Two 6 mm motor leads enter a robot's wrist along its swing axis. We need something that turns with the wrist, through ±115 degrees, and makes the leads turn with it, so that they flex in their coil outside and not at the motor's sockets.

Measure from the ledge in the wrist where it sits. The seat is 75 mm in diameter and 5.5 deep; a bearing's outer ring lies just above and must stay free. From 6 to 35 mm up, a fixed sleeve with a 48 mm bore surrounds the axis. The leads are gripped by a slit rubber grommet, 38 mm across and 10 thick. The motor's two round sockets lie below: 13 mm across, centred 8 mm to either side and 8 mm off the axis. Loads are only the leads' own stiffness. It is dry there, and nothing may work loose. 300 a year.

All its surfaces share one axis, so it is turned from 6061 bar in the form of a flanged tube.

The flange is 75.06 mm, a press fit that needs no screws where there is no room for them. It is 4.5 mm thick in a 5.5 mm seat, so it stays at least 1 mm below the bearing's ring.

The tube is 44 mm outside and turns in the 48 mm sleeve with 2 mm to spare all round. Its bore is 36 mm. The sockets' outer edges lie √(8² + 8²) + 6.5 = 17.8 mm from the axis, so they can be reached straight through it.

At the outer end the bore opens to 38 mm for 10 mm of depth. The grommet sits there on a 1 mm step and grips the leads where the coil begins. The inner mouth has a 1.5 mm chamfer. The whole is 26 mm long and ends inside the sleeve.

The model, in build123d:

```python
"""Lead guide."""

from build123d import *

EDGE = 0.5
TIGHT = 0.02
GUIDE_Y, GUIDE_D, GUIDE_BORE, GUIDE_FLANGE, GUIDE_INSERT = (31, 57), 44, 36, (75, 4.5), (38, 10)  # GUIDE_Y: its two ends along the swing axis, from the wrist's centre; the model's z = 0 is the ledge


def broken(profile, edge=EDGE):
    """A closed profile of (diameter, z), anticlockwise, with its outside corners chamfered. A third number is that corner's own chamfer."""
    out = []
    for k, (d, z, *own) in enumerate(profile):
        here = Vector(d / 2, z)
        before, after = (Vector(p[0] / 2, p[1]) - here for p in (profile[k - 1], profile[(k + 1) % len(profile)]))
        size = own[0] if own else edge
        if d and size and after.normalized().cross(before.normalized()).Z > 0.9:
            out += [(2 * p.X, p.Y) for p in (here + before.normalized() * size, here + after.normalized() * size)]
        else:
            out.append((d, z))
    return out


def outline(points, plane=Plane.XY, radius=0):
    with BuildSketch(plane) as sketch:
        Polygon(*points, align=None)
        if radius:
            fillet(sketch.vertices(), radius)
    return sketch.sketch


def section(profile, edge=EDGE):
    """The half section of a turned piece."""
    return outline([(d / 2, z) for d, z in broken(profile, edge)], Plane.XZ)


GUIDE_L = GUIDE_Y[1] - GUIDE_Y[0]
LEAD_GUIDE = [(GUIDE_BORE, 0, 1.5), (GUIDE_FLANGE[0] + 3 * TIGHT, 0), (GUIDE_FLANGE[0] + 3 * TIGHT, GUIDE_FLANGE[1]), (GUIDE_D, GUIDE_FLANGE[1]), (GUIDE_D, GUIDE_L), (GUIDE_INSERT[0], GUIDE_L),
              (GUIDE_INSERT[0], GUIDE_L - GUIDE_INSERT[1]), (GUIDE_BORE, GUIDE_L - GUIDE_INSERT[1], 0)]

with BuildPart() as part:
    revolve(section(LEAD_GUIDE), Axis.Z)

result = part.part
```
